- Seals a warm bay: plastic walls above, a metal tub below.
- Datum: the tub's centre. Its opening is 139 x 91 mm, with a rim around it that is flat from 3 mm outside the opening.
- At each corner a slit cuts the rim, from the opening to the rim's front or rear edge, 67 to 72.5 mm to the side of the centre. The sealant in the tub's corners ends 3 mm below the rim's top.
- The rim ends 65 mm in front of the centre and 59 mm behind it.
- The walls' lower edges form a frame 3 mm thick, about 142 x 115 mm inside, with its middle 3.5 mm in front of the centre.
- 49 mm behind the centre, each side wall has a slot for the lid's pin, open downward: 4.3 mm wide at the lower edge and 8.8 mm high up to the pin.
- Once screwed together, walls and rim are 1.4 mm apart.
- 37 °C, moist air, wiped with disinfectant; the heater beneath reaches 55 °C.
- It is glued to the rim, and only the four screws of the tub press it.
- 1,000 a year.

Four screws at the tub's ears can't press a hard gasket evenly, so I take soft silicone foam, which also stands 55 °C. At 2 mm thick it is squeezed to 1.4 mm, by 30%. That takes up unevenness in a moulded edge and a folded rim. At the sides the full squeeze holds only under about the outer half of the wall: further in, the tub's edge rounds away, and the squeeze fades to under 10%.

The outside is 153 x 124 mm, which passes the wall frame by 1 mm in front, 2 mm behind and 2.5 mm at the sides. The window is 141 x 93 mm, 1 mm back from the tub's opening all round, so no foam hangs into it.

Walls and tub aren't concentric. The strips are therefore 18.5 mm wide in front, 12.5 mm behind and 6 mm at the sides. The wide ones also cover the bare warm rim where fingers reach into the bay. One flat outline is cut in one stroke of a steel-rule die.

By itself a flat gasket leaves six leaks. Under each lid pin a slot about 4 x 9 mm is open through the side wall, and at each corner of the tub air passes under the foam and down the slit in the rim. So I make it part of the gasket's fitting to fill all six with neutral-cure silicone: the four slits over their whole length, flush with the rim and, at the opening, right down to the sealant in the tub's corner, before the gasket is glued on; the two slots flush with the wall's lower edge and up to 1 mm below the pin, early enough to cure before the tub is screwed on, or the foam would stick to the wall. That last 1 mm is packed first with stiff silicone grease, which closes it and lets the pin turn.

The model, in CadQuery:

```python
"""Bay gasket."""

import cadquery as cq

WALL = 3
BAY_Y0 = 83
BAY_Y1 = 198
BAY_PLATE_Y = 144
LINER_L = 139
LINER_W = 91
LINER_LIPS = BAY_Y0 - WALL - 1 - BAY_PLATE_Y, BAY_Y1 + WALL + 2 - BAY_PLATE_Y  # they reach under the bay's walls
GASKET_T = 2  # flat foam; silicone fills the rim's slits and the lid pins' slots, which it can't close

opening = cq.Workplane("XY").rect(LINER_L + 2, LINER_W + 2).extrude(GASKET_T).edges("|Z").fillet(1)

gasket = (
    cq.Workplane("XY")
    .center(0, sum(LINER_LIPS) / 2)
    .rect(LINER_L + 14, LINER_LIPS[1] - LINER_LIPS[0])
    .extrude(GASKET_T)
    .edges("|Z")
    .fillet(2)
    .cut(opening)
)

result = gasket
```
